We need the fitting that joins the front left leg of a spraying drone's landing gear to the frame.

Take as datum the point where the leg's axis meets the underside of the side beam. The beam is 22 mm wide and has M5 threads 30 mm ahead of and behind the datum. A cross member, flush with it and also 22 mm wide, offers one more M5 thread 43 mm inboard and 42 mm forward.

The leg is a 24 mm tube, splayed 9° outward and raked 10° forward from square. Its end stops 6 mm from the datum along the axis. It is cross-drilled 4.5 mm at 30 mm from the datum, on a line pointing outward and turned 35° forward.

Worst landing: 265 N up the leg and 100 N sideways at the ground, 255 mm below. Mud, spray and rain. 20,000 a year.

Sideways load decides the shape. 100 N × 255 mm is 25.5 N m, and two screws in line along a 22 mm beam have only about 10 mm of flange to lever against. I extend the 5 mm flange to the third thread, which gives a 43 mm lever and brings the pull down to about 600 N.

The compound angle and the ribs would be slow to machine from solid, so it is die-cast in A380 with draft along the leg. The socket is bored to 24.2 mm and grips 38 mm of tube, with a wall of about 4.4 mm at the mouth. A flat floor stops the tube, and a 4.5 mm cross hole keeps it from pulling out or turning.

Two gussets, about 3.5 mm thick where they leave the flange, run along the beam. Two deeper ribs run out to the third screw and pass on either side of its head, so a key still reaches it.

The model, in CadQuery:

```python
"""Front left leg socket."""

import math
import cadquery as cq

BEAM_W = 22
BEAM_X = 139
END_CROSS_Y = 380
HOOP_D = 24
LEG_Y, LEG_SPLAY, LEG_RAKE = -338, 9, -10
SOCKET_DEPTH, SOCKET_FLOOR, SOCKET_FLANGE, SOCKET_PITCH, SOCKET_BOLT_Z, SOCKET_BOLT_TURN = 44, 6, 5, 60, 30, 35
BRACE_X, BRACE_Y = 96, -END_CROSS_Y  # a third screw, under the cross member, takes the side load
SOCKET_D, SOCKET_BORE = HOOP_D + 9.5, HOOP_D + 0.2
DRAFT = 1


def tan(degrees):
    return math.tan(math.radians(degrees))


def pad(width, length, radius, z0, z1, x=0, y=0):
    """A rounded block from z0 to z1, narrowing by the draft."""
    inset = (z1 - z0) * tan(DRAFT)
    bottom = cq.Sketch().rect(width, length).vertices().fillet(radius).reset()
    top = (
        cq.Sketch()
        .rect(width - 2 * inset, length - 2 * inset)
        .vertices()
        .fillet(max(radius - inset, 0.2))
        .reset()
    )
    return (
        cq.Workplane("XY")
        .placeSketch(bottom, top.moved(cq.Location(cq.Vector(0, 0, z1 - z0))))
        .loft(ruled=True)
        .translate((x, y, z0))
    )


def turned(profile):
    """Revolves a profile of (radius, z)."""
    return cq.Workplane("XZ").polyline(profile).close().revolve(360, (0, 0), (0, 1))


# The beam's underside as the right-hand leg socket sees it; z down the leg
face = cq.Plane(
    cq.Location((0, 0, 0), (0, 1, 0), -LEG_SPLAY) * cq.Location((0, 0, 0), (1, 0, 0), -LEG_RAKE)
)
leg_screws = [(0, SOCKET_PITCH / 2), (0, -SOCKET_PITCH / 2), (BRACE_X - BEAM_X, LEG_Y - BRACE_Y)]

tip = face.toWorldCoords((*leg_screws[2], SOCKET_FLANGE))
reach = math.hypot(tip.x, tip.y)
brace_turn = math.degrees(math.atan2(tip.y, tip.x))

# flange
body = (
    pad(BEAM_W - 1.4, SOCKET_PITCH + 15, 4, -10, 16)
    .union(pad(reach + 8, 25, 4, -20, 26, x=(reach + 8) / 2).rotate((0, 0, 0), (0, 0, 1), brace_turn))
    .cut(cq.Workplane(face).workplane(offset=SOCKET_FLANGE).rect(400, 400).extrude(200))
)

# socket
top_radius = (SOCKET_D - 0.6) / 2
body = body.union(
    turned([
        (0, SOCKET_DEPTH),
        (top_radius, SOCKET_DEPTH),
        (top_radius + (SOCKET_DEPTH + 8) * tan(DRAFT), -8),
        (0, -8),
    ])
)

# gussets
slopes = [(y, z - y * face.zDir.y) for y, z in ((40, -4), (0, 30), (-40, -4))]
gusset_side = cq.Workplane("YZ").polyline([(-40, -12), (40, -12), *slopes]).close().extrude(12, both=True)
for k in (1, -1):
    body = body.union(pad(4, SOCKET_PITCH + 7, 1, -10, 30, x=k * 7.9).intersect(gusset_side))

# ribs of the brace
rib_top = cq.Plane(
    origin=(reach + 4, 0, tip.z + 4),
    xDir=(0, 1, 0),
    normal=(SOCKET_DEPTH - 8 - tip.z, 0, reach - 4),
)
above_ribs = cq.Workplane(rib_top).rect(400, 400).extrude(200)
for k in (1, -1):
    rib = pad(reach - 4, 5.6, 1, -20, SOCKET_DEPTH, x=(reach + 12) / 2, y=k * 8.2).cut(above_ribs)
    body = body.union(rib.rotate((0, 0, 0), (0, 0, 1), brace_turn))

# seat against the beam
body = body.cut(cq.Workplane(face).rect(400, 400).extrude(-200))

# bore for the leg
body = body.cut(
    turned([
        (0, SOCKET_FLOOR),
        (SOCKET_BORE / 2, SOCKET_FLOOR),
        (SOCKET_BORE / 2, SOCKET_DEPTH - 0.6),
        (SOCKET_BORE / 2 + 0.6, SOCKET_DEPTH),
        (0, SOCKET_DEPTH),
    ])
)

# screws into the beam
body = body.cut(
    cq.Workplane(face).pushPoints(leg_screws).circle(5.5 / 2).extrude(SOCKET_FLANGE + 1, both=True)
)

# cross bolt through the leg
bolt_turn = math.radians(SOCKET_BOLT_TURN)
leg_bolt = cq.Plane(
    origin=(0, 0, SOCKET_BOLT_Z),
    xDir=(0, 0, 1),
    normal=(math.cos(bolt_turn), math.sin(bolt_turn), 0),
)
body = body.cut(cq.Workplane(leg_bolt).circle(4.5 / 2).extrude(SOCKET_D / 2 + 2, both=True))

# the left-hand socket mirrors the right-hand one
result = body.mirror("YZ")
```
